- Carries the flange axis's drive across a robot's wrist, from a belt pulley to a mitre gear.
- Distances are from the wrist's centre. Gear: 10 mm bore, back face at 23 mm, with its key centred at 16 mm. Another gear's shaft, at right angles, ends close to the centre, so start no nearer than 8 mm.
- Bearings, 10 × 22 × 6 mm: 25 to 31 mm and 50 to 56 mm.
- Lip seal for a 12 mm track: 32 to 37 mm. Grease on the gear's side.
- Pulley: 10 mm bore, from 56 to 73 mm, key centred at 65 mm. A cover's roof lies at 75 mm.
- Keys: 3 × 3 × 10 mm.
- 6,000 rpm, 1.1 N m at peak, and 200 N of belt pull.
- 300 a year.

The seal decides the material. At 6,000 rpm its lip runs at 3.8 m/s on a 12 mm track, which has to be hard and ground. C45 can be induction hardened there and left tough elsewhere.

The track is part of a 12 mm collar between the two bearings. Its ends, at 31 and 50 mm, are also the shoulders that the inner rings are pressed against. The journals are 10.005 mm. Beyond them the shaft drops to 9.98 mm, so that the bearings pass freely to their seats, and gear and pulley slide on.

It runs from 9 to 73 mm: clear of the other gear's shaft, and flush with the pulley. Both keyways are on the same side, 1.8 mm deep.

Strength is no concern. The belt's 200 N acts 12 mm from the outer bearing's middle, which bends the 10 mm section at about 24 MPa. The torque adds about 10 MPa at the keyways.

The part in FreeCAD (millimetres):

```python
"""J6 shaft."""

import math
import FreeCAD as App
import Part
from FreeCAD import Vector

FIT = 0.04
LEAD_IN = 0.5
WRIST_MINI = (105, 22)
PULLEY_LONG = 16
INPUT_SHAFT = 10
INPUT_KEY = (3, 6.2)
INPUT_KEY_LONG = 10


def pulley_z(motor):
    """Where the pulley begins on a small motor's shaft."""
    return motor[1] - PULLEY_LONG - 1


WRIST_Y = 52
SHAFT_BEARING = (10, 22, 6)
SHAFT_JOURNAL = SHAFT_BEARING[0] + 0.005
TRUNNION_Y = (25, 49, 56)
SHAFT_SEAL = (12, 20, 5)


def oval(span, r):
    """Two half circles, the first about the origin and the second at x = span."""
    return Part.Face(Part.Wire([
        Part.makeLine(Vector(0, -r, 0), Vector(span, -r, 0)),
        Part.Arc(Vector(span, -r, 0), Vector(span + r, 0, 0), Vector(span, r, 0)).toShape(),
        Part.makeLine(Vector(span, r, 0), Vector(0, r, 0)),
        Part.Arc(Vector(0, r, 0), Vector(-r, 0, 0), Vector(0, -r, 0)).toShape(),
    ]))


def turn(profile):
    """Revolves (radius, z) points about z."""
    points = [Vector(r, 0, z) for r, z in profile]
    section = Part.Face(Part.makePolygon(points + points[:1]))
    return section.revolve(Vector(0, 0, 0), Vector(0, 0, 1), 360)


def spigot(d, root, tip, play=FIT):
    """The line of a spigot for a bore of diameter d, from its root to its tip."""
    r = (d - play) / 2
    return [(r, root), (r, tip - math.copysign(LEAD_IN, tip - root)), (r - LEAD_IN, tip)]


def closed(line):
    """The half section of a round piece with that outer line."""
    return [(0, line[0][1]), *line, (0, line[-1][1])]


SHAFT_ENDS = 9, WRIST_Y + pulley_z(WRIST_MINI) + PULLEY_LONG
SHAFT_KEYS = SHAFT_ENDS[0] + 7, SHAFT_ENDS[1] - PULLEY_LONG / 2  # their middles
SHAFT_R, SHAFT_COLLAR, SHAFT_SHOULDERS = SHAFT_JOURNAL / 2, SHAFT_SEAL[0], (TRUNNION_Y[0] + SHAFT_BEARING[2], TRUNNION_Y[2] - SHAFT_BEARING[2])
SHAFT_LINE = [*spigot(INPUT_SHAFT + FIT / 2, TRUNNION_Y[0] - 1, SHAFT_ENDS[0])[::-1], (SHAFT_R, TRUNNION_Y[0]), (SHAFT_R, SHAFT_SHOULDERS[0]), (SHAFT_COLLAR / 2, SHAFT_SHOULDERS[0]),
              (SHAFT_COLLAR / 2, SHAFT_SHOULDERS[1] - 1), (SHAFT_COLLAR / 2 - 0.3, SHAFT_SHOULDERS[1]), (SHAFT_R, SHAFT_SHOULDERS[1]), (SHAFT_R, TRUNNION_Y[2]),
              *spigot(INPUT_SHAFT + FIT / 2, TRUNNION_Y[2] + 1, SHAFT_ENDS[1])]


def key_seat(z):
    """The floor of the keyway on the +x side of a 10 mm shaft, about its middle z; x runs along it."""
    return App.Placement(Vector(INPUT_KEY[1] - INPUT_KEY[0], 0, z),
                         App.Rotation(Vector(0, 0, 1), Vector(0, -1, 0), Vector(1, 0, 0), "ZXY"))


def key_shape(on):
    span = INPUT_KEY_LONG - INPUT_KEY[0]
    key = oval(span, INPUT_KEY[0] / 2).extrude(Vector(0, 0, INPUT_KEY[0]))
    return key.transformed((on * App.Placement(Vector(-span / 2, 0, 0), App.Rotation())).toMatrix())


shaft = turn(closed(SHAFT_LINE))
for z in SHAFT_KEYS:
    shaft = shaft.cut(key_shape(key_seat(z)))

result = shaft
Part.show(result)
```
